- Joins a customer's 400 W servo to the gearbox that turns a robot's tool.
- Datum: gearbox axis in its rear face, z toward the motor.
- Gearbox: spigot 46 mm, 2 mm high; four M4 threads 11.5 deep on a 60 mm circle, from 10°. Its clamping hub is 34 mm across, from z 7 to 21, bored 14 mm and 26 deep.
- The hub's M5 clamp screw faces -y at x -11.5, z 14, and takes a 4 mm hex key. The opening must close afterwards.
- Servo: 50 mm pilot, four M5 screws on a 70 mm circle at 45°, shaft 14 x 30 mm from its face.
- Once the robot hangs, it stands in an 80 mm square opening; the motor is fitted before that.
- Torque reaction 1.2 Nm, plus the motor's weight. 150 a year.

The motor's shaft sets the length. At 26 mm, the 30 mm shaft ends 1 mm above the bottom of the hub's bore; an adapter under 25 mm would let it strike. The part is milled from 6061 plate, 70 mm square, which leaves 5 mm on each side in the opening.

A 40 mm bore clears the turning hub by 3 mm. One end is recessed for the gearbox's 46 mm spigot, the other has the 50 mm pilot seat, 4 mm deep.

The M4 screws sit in 6 mm counterbores, so their heads stay 2 mm under the motor's face, and 20 mm of grip suits an M4 x 30. They can't line up with the motor's threads: the centres would be 5 mm apart and the counterbores would cut into them. At 10° they are clear.

The key reaches the clamp screw through an M8 thread in the side, which a countersunk plug then closes.

The part in FreeCAD (millimetres):

```python
"""Turn adapter."""

import math

import FreeCAD as App
import Part
from FreeCAD import Vector

LEAD = 0.5
PITCH = {3: 0.5, 4: 0.7, 5: 0.8, 6: 1.0, 8: 1.25, 10: 1.5}
TAP_DRILL = {3: 2.5, 4: 3.3, 5: 4.2, 6: 5.0, 8: 6.8, 10: 8.5}
CLEAR = {3: 3.4, 4: 4.5, 5: 5.5, 6: 6.6, 8: 9.0}
COUNTERBORE = {4: 8, 5: 10, 6: 11, 8: 15}
SUNK_HEAD = 2.24  # ISO 10642, times the thread
DRILL_PAST = 3  # pitches of drilled hole under a thread
SPIGOT_L = 2
MOTOR_PILOT_DEPTH = 4
ADAPTER_GRIP = 20
PLUG_THREAD = 8
MOTOR_THREAD = 2.5  # depth, in diameters
TURN_ADAPTER = dict(side=70, corner=2, length=26, bore=40, spigot=46, pilot=50, pcd=70, thread=5, screw_pcd=60, screw_start=10, plug_x=-11, plug_z=14)
UP = Vector(0, 0, 1)
DOWN = Vector(0, 0, -1)


def polar(radius, count, start, z):
    """Points evenly spaced on a circle at height z."""
    angles = [math.radians(start + i * 360 / count) for i in range(count)]
    return [Vector(radius * math.cos(a), radius * math.sin(a), z) for a in angles]


def drilled(mouth, into, diameter, depth):
    return Part.makeCylinder(diameter / 2, depth, mouth, into)


def countersunk(mouth, into, diameter):
    return Part.makeCone(diameter / 2, 0, diameter / 2, mouth, into)


def seat(mouth, into, diameter, depth, lead=LEAD):
    """A bore that something fits, with its lead-in."""
    return [
        drilled(mouth, into, diameter, depth),
        Part.makeCone(diameter / 2 + lead, diameter / 2 - lead, 2 * lead, mouth, into),
    ]


def tapped(mouth, into, size, depth):
    """A blind thread, with the tap drill's room under it."""
    return [
        drilled(mouth, into, size, depth),
        drilled(mouth, into, TAP_DRILL[size], depth + DRILL_PAST * PITCH[size]),
    ]


def counterbored(mouth, into, size, sink, depth):
    return [
        drilled(mouth, into, COUNTERBORE[size], sink),
        drilled(mouth, into, CLEAR[size], depth),
    ]


def adapter_outline(size):
    a = size["side"] / 2
    b = a - size["corner"]
    corners = [(a, -b), (a, b), (b, a), (-b, a), (-a, b), (-a, -b), (-b, -a), (b, -a)]
    points = [Vector(x, y, 0) for x, y in corners]
    return Part.Face(Part.makePolygon(points + points[:1]))


def adapter_plug(size):
    """Where the key reaches the clamping screw."""
    return Vector(size["plug_x"], -size["side"] / 2, size["plug_z"]), Vector(0, 1, 0)


size = TURN_ADAPTER

length = size["length"]
adapter = adapter_outline(size).extrude(Vector(0, 0, length))

top = Vector(0, 0, length)
holes = [drilled(top, DOWN, size["bore"], length)]
holes += seat(top, DOWN, size["pilot"], MOTOR_PILOT_DEPTH)
for mouth in polar(size["pcd"] / 2, 4, 45, length):
    holes += tapped(mouth, DOWN, size["thread"], MOTOR_THREAD * size["thread"])
for mouth in polar(size["screw_pcd"] / 2, 4, size["screw_start"], length):
    holes += counterbored(mouth, DOWN, 4, length - ADAPTER_GRIP, length)

holes += seat(Vector(0, 0, 0), UP, size["spigot"], SPIGOT_L + LEAD)

mouth, into = adapter_plug(size)
holes.append(drilled(mouth, into, PLUG_THREAD, size["side"] / 2))
holes.append(countersunk(mouth, into, SUNK_HEAD * PLUG_THREAD))

for hole in holes:
    adapter = adapter.cut(hole)

result = adapter.removeSplitter()
Part.show(result)
```
